A lifting carriage runs on a 100 mm square mast, with two rollers on each face. Design the piece that holds the two rollers of one face. Datum: the mast's axis, and the carriage's mid-height.

- Rollers are 44 mm in diameter and 44 wide. Their axes lie 72 mm from the datum axis, 56 mm above and below mid-height.
- Each turns on two spacers, 18 mm in diameter, that enter from the sides. The spacers' outer flanges seat 80.6 mm apart.
- The axles must adjust by 1.5 mm toward and away from the mast.
- A worn roller must come out away from the mast, with the carriage in place.
- The piece joins two flat steel plates, 164 mm apart, whose outer edge is 101 mm from the axis.
- A roller pushes outward with up to 1,100 N.
- Runs dry in powder dust; 600 needed yearly.

Both rollers sit in one U, bent from 4 mm S235 and 164 mm high, so that it fills the space between the plates and is welded to them. It is 80 mm wide; the flanges seat at 80.6, so tightening a bolt does not squeeze it.

The legs have slots 18.2 mm wide that let the spacers move 3 mm in all. Four M4 threads in the back, 28 mm either side of the middle, take set screws that push on the spacers. Each screw carries 550 N, 8 mm from the leg. Spreading at 45 degrees, this load reaches only 16 mm of the strip's height at the leg, a section modulus of 16 x 4² / 6 = 43 mm³, and bends it by 550 x 8 / 43 = 102 MPa; S235 yields at 235.

Two windows in the back, 46 mm wide and open at the ends, pass a 44 mm roller with 1 mm a side. The back lies 99 mm from the axis, inside the plates' edge.

The model, in CadQuery:

```python
"""Yoke."""

import cadquery as cq

FLAT = 4
PLATE = 6
BEND_R = 4  # inside radius on the brake
ROLLER_D = 44
YOKE_HALF = 40
AXLE_HOLE = 18.2
MAST = 100
CARRIAGE_H = 176
ROLLER_AT, ROLLER_DZ, YOKE_TIP, YOKE_BACK, YOKE_WINDOW, SETTER_AT = (MAST + ROLLER_D) / 2, 56, 56, 99, 46, 28
YOKE_H = CARRIAGE_H - 2 * PLATE


def bent_block(back, half, r):
    """A block from the yoke's tips to back, with its two back corners rounded."""
    return (
        cq.Workplane("XY", origin=(YOKE_TIP, 0, 0))
        .box(back - YOKE_TIP, 2 * half, YOKE_H, centered=(False, True, True))
        .edges("|Z and >X")
        .fillet(r)
    )


def make_yoke():
    """Holds the two rollers of the mast's +x face. The setting screws push their spacers along the slots, and a worn roller comes out by its window."""
    yoke = bent_block(YOKE_BACK, YOKE_HALF, BEND_R + FLAT).cut(
        bent_block(YOKE_BACK - FLAT, YOKE_HALF - FLAT, BEND_R)
    )
    axle_slots = (
        cq.Workplane("XZ", origin=(ROLLER_AT, -YOKE_HALF, 0))
        .pushPoints([(0, -ROLLER_DZ), (0, ROLLER_DZ)])
        .slot2D(3 + AXLE_HOLE, AXLE_HOLE)
        .extrude(-2 * YOKE_HALF)
    )
    back = cq.Workplane("YZ", origin=(YOKE_BACK, 0, 0))
    windows = (
        back.rarray(1, 2 * ROLLER_DZ + YOKE_WINDOW, 1, 2)
        .rect(YOKE_WINDOW, 2 * YOKE_WINDOW)
        .extrude(-FLAT)
        .edges("|X")
        .fillet(2)
    )
    setter_holes = (
        back.rarray(2 * SETTER_AT, 2 * ROLLER_DZ, 2, 2)
        .circle(4 / 2)
        .extrude(-FLAT)
    )
    return yoke.cut(axle_slots).cut(windows).cut(setter_holes)


result = make_yoke()
```
